- Upright side of a hollow beam that carries three breaker poles and hides their linkage. Each beam has two, 2,400 a year.
- Datum: back of the mechanism's box, and top of the floor plate.
- Top sheet: underside 148 up; it folds down at 685 with a 4 mm inside radius.
- Bulkheads at 73.5, 283.5 and 493.5: 3 x 32 mm tabs centred 25 and 121 up. Crank brackets at 144.5, 354.5 and 564.5: one such tab each, 121 up.
- Crank pivots, 14 mm pins: at 109, 319 and 529, 117 up. Pins and reamer come in from the side.
- Bar pins with 15 mm heads: up to 7 before or behind each pivot, 67 up, also from the side.
- Pole rods at 163, 373 and 583: a spanner must reach and swing behind each. It lies level on a lock nut and flats that stand 120 to 133 up with the breaker open, and up to 3 higher or lower as the rod is set. Bolts just behind the box need a hand too.
- Load: the linkage's 5.0 kN thrust runs lengthwise from the box to the cranks, shared by both sides.
- Indoors.

This side has to tie the box to the cranks and still let hands and tools through to almost every joint. All of that is openings in one plane, so it is laser-cut from 3 mm S235, welded in and powder-coated. Nothing on it is handed, and one blank serves both sides.

Slots of 3.2 x 32.2 mm take the tabs. They locate bulkheads and brackets and are then filled by plug welds.

Each pole has a window 90 x 98 mm, starting 12 mm before the rod and running 78 mm behind it for the spanner. It ends 137 mm up, because the flats reach up to 136: a window 80 mm high would end at 119, and the spanner couldn't swing out through it. A 50 x 80 mm one near the box serves the bolts there. Slots of 30 x 60 mm pass the bar pins, and 16 mm holes the pivot pins.

The thrust crosses the first window, where 29 mm of sheet remain above and 39 mm below: 2,500 N / (68 x 3) = 12 MPa. The windows can therefore be this high. The pole windows leave 11 mm above and 39 mm below, which even the whole thrust loads with only 2,500 N / (50 x 3) = 17 MPa. The upper rear corner is rounded to 4 mm to fit the top's fold.

CAD program (CadQuery, mm):

```python
"""Beam side, laid flat. X = 0 lies 203 before the back of the box, and Y = 0 on the floor plate's underside, 3 below its top."""

import cadquery as cq

SHEET = 3
BOX_DEEP = 203
POLE_PITCH, FIRST_POLE = 210, 366
POLE_YS = [FIRST_POLE + k * POLE_PITCH for k in range(3)]
BEAM_H = 155
BEAM_END = 892
BEAM_TOP_T, BEAM_TOP_R = 4, 4  # it takes the poles' tilt in a short circuit
BEAM_INSIDE = BEAM_H - BEAM_TOP_T
WINDOW_W, WINDOW_H, WINDOW_Z, WINDOW_OFF = 90, 98, 42, 33  # they end 1 above the rods' flats at their highest
FIRST_WINDOW_W, FIRST_WINDOW_H, FIRST_WINDOW_Y = 50, 80, 245
SLOT_W, SLOT_H, PIN_HOLE_D = 30, 60, 16
TAB_H = 32
TAB_ZS = (28, 124)
TAB_OFF = 35.5
CRANK_ARM = 54
CRANK_Z = 120
PIVOTS = [(y - CRANK_ARM, CRANK_Z) for y in POLE_YS]


def windows(width, height, places):
    """Round-cornered blocks to cut from the sheet."""
    return (
        cq.Workplane("XY")
        .pushPoints(places)
        .rect(width, height)
        .extrude(SHEET)
        .edges("|Z")
        .fillet(1.5)
    )


top, end = BEAM_INSIDE, BEAM_END - BEAM_TOP_T
tabs = [(y - TAB_OFF, z) for y, _ in PIVOTS for z in TAB_ZS]
tabs += [(y + TAB_OFF, TAB_ZS[1]) for y, _ in PIVOTS]

side = (
    cq.Workplane("XY")
    .box(end - BOX_DEEP, top - SHEET, SHEET, centered=False)
    .translate((BOX_DEEP, SHEET, 0))
    .edges("|Z and >X and >Y")
    .fillet(BEAM_TOP_R)
    .cut(windows(FIRST_WINDOW_W, FIRST_WINDOW_H, [(FIRST_WINDOW_Y, WINDOW_Z + FIRST_WINDOW_H / 2)]))
    .cut(windows(WINDOW_W, WINDOW_H, [(y + WINDOW_OFF, WINDOW_Z + WINDOW_H / 2) for y in POLE_YS]))
    .cut(windows(SLOT_W, SLOT_H, [(y, WINDOW_Z + SLOT_H / 2) for y, _ in PIVOTS]))
)
pins = cq.Workplane("XY").pushPoints(PIVOTS).circle(PIN_HOLE_D / 2).extrude(SHEET)
tab_slots = cq.Workplane("XY").pushPoints(tabs).rect(SHEET + 0.2, TAB_H + 0.2).extrude(SHEET)

result = side.cut(pins).cut(tab_slots)
```
